First gear of a robot servo's drive, on the motor's shaft. 1,000 are needed a year.

- Shaft: 2.5 mm across, with a flat 0.3 mm deep over its last 3.7 mm. The shaft's end is z = 0, the motor lies toward −z.
- Mating wheel: module 0.4, 46 teeth, 20° pressure angle, profile shift −0.3. It occupies z = −3.5 to −0.5, with 0.2 mm of end play, and its axis is 12 mm from the shaft's.
- Load: 84 mN·m at stall; up to 11,600 rpm unloaded.
- It runs in grease, and must not creep along or round the shaft.

A centre distance of 12 mm at module 0.4 means 60 teeth in all, so this gear has 14. Its profile shift is +0.3, which balances the wheel's −0.3 and avoids undercut.

The root circle is 4.84 mm and the bore 2.54, which leaves a rim of 1.15 mm. I don't want a press fit stretching that. The bore is broached to a D instead: the flat carries the torque, and retaining compound fills the 0.04 mm gap. A 3.1 mm countersink lets the pinion go on until it meets the end of the flat.

It is 4 mm wide, half a millimetre more than the wheel at either end, so the wheel keeps its full face through its end play. The tooth force is only 0.084 / 0.0028 = 30 N, but this is the fastest mesh, so the teeth are hobbed in 16MnCr5 and case-hardened.

The part in CadQuery (millimetres):

```python
"""Motor pinion. The shaft's flat drives it, and the flat's end stops it. Here z = 0 is the pinion's motor end, so the shaft's end is at z = 4."""

import math
import cadquery as cq


def polar(radius, angle, origin=(0, 0)):
    return (origin[0] + radius * math.cos(math.radians(angle)), origin[1] + radius * math.sin(math.radians(angle)))


LEAD_IN = 0.3  # chamfer at the mouth of a seat and at the end of a shaft
BOND_GAP = 0.04  # on the diameter, for retaining compound
MODULE, TEETH = 0.4, 14
PRESSURE_ANGLE = 20
SHIFT = 0.3  # profile shift: plus on pinions, minus on wheels
THINNING = 0.016  # of each tooth; with the journals' play, the backlash adds up to 0.36 degrees at the horn
MOTOR_SHAFT_D = 2.5
MOTOR_FLAT = 0.3
MOTOR_PINION_W, MOTOR_PINION_MOUTH = 4, MOTOR_SHAFT_D + 2 * LEAD_IN


def tip_d(module, teeth, shift):
    return module * (teeth + 2 + 2 * shift)


def root_d(module, teeth, shift):
    return module * (teeth - 2.5 + 2 * shift)


def half_tooth(module, teeth, shift, thinning, radius):
    """Half the angle that an involute tooth takes at that radius."""
    pressure = math.radians(PRESSURE_ANGLE)
    roll = math.acos(min(1, module * teeth / 2 * math.cos(pressure) / radius))
    at_pitch = (math.pi / 2 + 2 * shift * math.tan(pressure) - thinning / module) / teeth
    return math.degrees(at_pitch + math.tan(pressure) - pressure - math.tan(roll) + roll)


def toothed(module, teeth, shift, thinning=THINNING):
    """An involute outline with a tooth on +x, between the root and tip circles."""
    inner, outer = root_d(module, teeth, shift) / 2, tip_d(module, teeth, shift) / 2
    start = module * teeth / 2 * math.cos(math.radians(PRESSURE_ANGLE))
    radii = [start + (outer - start) * f for f in (0, 0.12, 0.35, 0.65, 1)]
    flank = [(r, half_tooth(module, teeth, shift, thinning, r)) for r in radii]
    foot, step = flank[0][1], 360 / teeth
    outline = cq.Workplane("XY").moveTo(*polar(inner, -foot))
    for k in range(teeth):
        turn = k * step
        rising = [polar(r, turn - half) for r, half in flank]
        falling = [polar(r, turn + half) for r, half in flank]
        outline = (
            outline.lineTo(*rising[0])
            .threePointArc(rising[1], rising[2])
            .threePointArc(rising[3], rising[4])
            .threePointArc(polar(outer, turn), falling[4])
            .threePointArc(falling[3], falling[2])
            .threePointArc(falling[1], falling[0])
            .lineTo(*polar(inner, turn + foot))
            .threePointArc(polar(inner, turn + step / 2), polar(inner, turn + step - foot))
        )
    return outline.close()


def countersink(mouth):
    """A 90 degree cone from z = 0 upward."""
    return cq.Workplane("XZ").polyline([(0, 0), (mouth / 2, 0), (0, mouth / 2)]).close().revolve(360, (0, 0), (0, 1))


def motor_shaft_end(play=0):
    """The section of the motor's shaft at its flat."""
    radius = (MOTOR_SHAFT_D + play) / 2
    flat = radius - MOTOR_FLAT
    half = math.sqrt(radius**2 - flat**2)
    return cq.Workplane("XY").moveTo(flat, -half).lineTo(flat, half).threePointArc((-radius, 0), (flat, -half)).close()


result = (
    toothed(MODULE, TEETH, SHIFT)
    .extrude(MOTOR_PINION_W)
    .cut(motor_shaft_end(BOND_GAP).extrude(MOTOR_PINION_W))
    .cut(countersink(MOTOR_PINION_MOUTH))
)
```
